This is the first gear of a pet feeder's drive, on the motor's shaft. Take the motor's face as z 0. The shaft is 3 mm, 2.5 mm over its flat, and 10 mm long. A 1.4 mm bracket lies on the motor's face. On it sit two screw heads, 3.2 mm across and 1.3 mm high, 4.5 mm either side of the shaft.

The mating gear has 50 teeth, module 0.7, 20° pressure angle, profile shift −0.35. It lies from z 8.1 to 13.1, its axis 22.15 mm away, and the ratio has to be 13 to 50. A bronze bush with a 3 mm bore supports the far end from z 13.3 to 15.3. The motor gives 25 rpm, and a jam loads this gear with 0.15 N·m. Make 20,000 a year.

Thirteen teeth at 20° would be undercut without correction. A shift of +0.35 avoids that and balances the mate's −0.35, so the centre distance stays standard plus 0.1 mm for play.

A jam puts 0.15 / 0.00455 = 33 N on a tooth, or about 30 MPa at its root over a 5 mm face. PA6 takes that for short spells and runs quietly against the larger gear. The teeth are 5.5 mm long: they start 0.5 mm below the mate and end level with it. The gear can rise 0.2 mm to the bush and keep the full contact. If it drops 0.3 mm onto the bracket, 4.7 of the 5 mm remain, and the root sees about 32 MPa, which PA6 takes too.

Below them a hub 5.3 mm across reaches down between the screw heads, which leave 5.8 mm. It stops 0.3 mm over the bracket. The D-shaped bore is 2.96 mm, a light press, and its flat carries the torque. A 2.85 mm journal on top runs in the bush, so the tooth load doesn't hang on the motor's shaft alone.

The part in build123d (millimetres):

```python
"""Feed pinion. z = 0 is the face of the motor."""

import math
from build123d import *

def cos(degrees):
    return math.cos(math.radians(degrees))


def tan(degrees):
    return math.tan(math.radians(degrees))


DRAFT = 0.6
FEED_MODULE = 0.7
FEED_PINION_TEETH = 13
FEED_SHIFT = 0.35
FEED_GEAR_Z = 120.8
PINION_BUSH, PINION_BUSH_Z = (5, 3, 2), 126
BRACKET_Z = 112.7
BRACKET_T = 1.4
N20_SHAFT = 3
N20_FLAT = 2.5
CUT = Mode.SUBTRACT


def post(d, root, tip, x=0, y=0, draft=DRAFT):
    """A round boss, or the pin that forms a hole."""
    at, high = Plane((x, y, root), x_dir=(1, 0, 0), z_dir=(0, 0, tip - root)), abs(tip - root)
    return Solid.make_cone(d / 2 + high * tan(draft), d / 2, high, at) if draft else Solid.make_cylinder(d / 2, high, at)


def block(x0, x1, y0, y1, z0, z1):
    return Solid.make_box(x1 - x0, y1 - y0, z1 - z0, Plane((x0, y0, z0)))


def teeth(module, count, shift=0.0, backlash=0.15):
    """Involute spur teeth at 20 degrees, one tooth on +x."""
    pitch = module * count / 2
    base, tip, root = pitch * cos(20), pitch + module * (1 + shift), pitch - module * (1.25 - shift)
    roll = lambda r: math.tan(math.acos(min(base / r, 1))) - math.acos(min(base / r, 1))
    half = lambda r: (math.pi / 2 + 2 * shift * tan(20) - backlash / 2) / count + roll(pitch) - roll(r)
    start, edges = max(base, root), []
    radii = start, (2 * start + tip) / 3, tip
    for k in range(count):
        at = lambda r, side, step=0: Vector(r, 0).rotate(Axis.Z, math.degrees(2 * math.pi * (k + step) / count + side * half(r)))
        foot = start if start - root < 0.1 else root
        edges += [Edge.make_three_point_arc(*[at(r, -1) for r in radii]), Edge.make_line(at(tip, -1), at(tip, 1)),
                  Edge.make_three_point_arc(*[at(r, 1) for r in radii[::-1]]), Edge.make_line(at(foot, 1), at(foot, -1, 1))]
        if foot < start:
            edges += [Edge.make_line(at(foot, -1), at(start, -1)), Edge.make_line(at(start, 1), at(foot, 1))]
    return Face(Wire(edges))


def d_bore(low, high):
    """The seat of an N20 shaft, its flat toward +y."""
    return post(N20_SHAFT - 0.04, low, high, draft=0) - block(-2, 2, N20_FLAT - N20_SHAFT / 2, 3, low - 1, high + 1)


low, top = FEED_GEAR_Z - 0.5 - BRACKET_Z, PINION_BUSH_Z - 0.2 - BRACKET_Z
with BuildPart() as pinion:
    extrude(Pos(0, 0, low) * teeth(FEED_MODULE, FEED_PINION_TEETH, FEED_SHIFT), amount=top - low, dir=(0, 0, 1))
    add(post(5.3, low, BRACKET_T + 0.3))
    add(post(PINION_BUSH[1] - 0.15, top, top + PINION_BUSH[2]))
    add(d_bore(1, 11), mode=CUT)

result = pinion.part
```
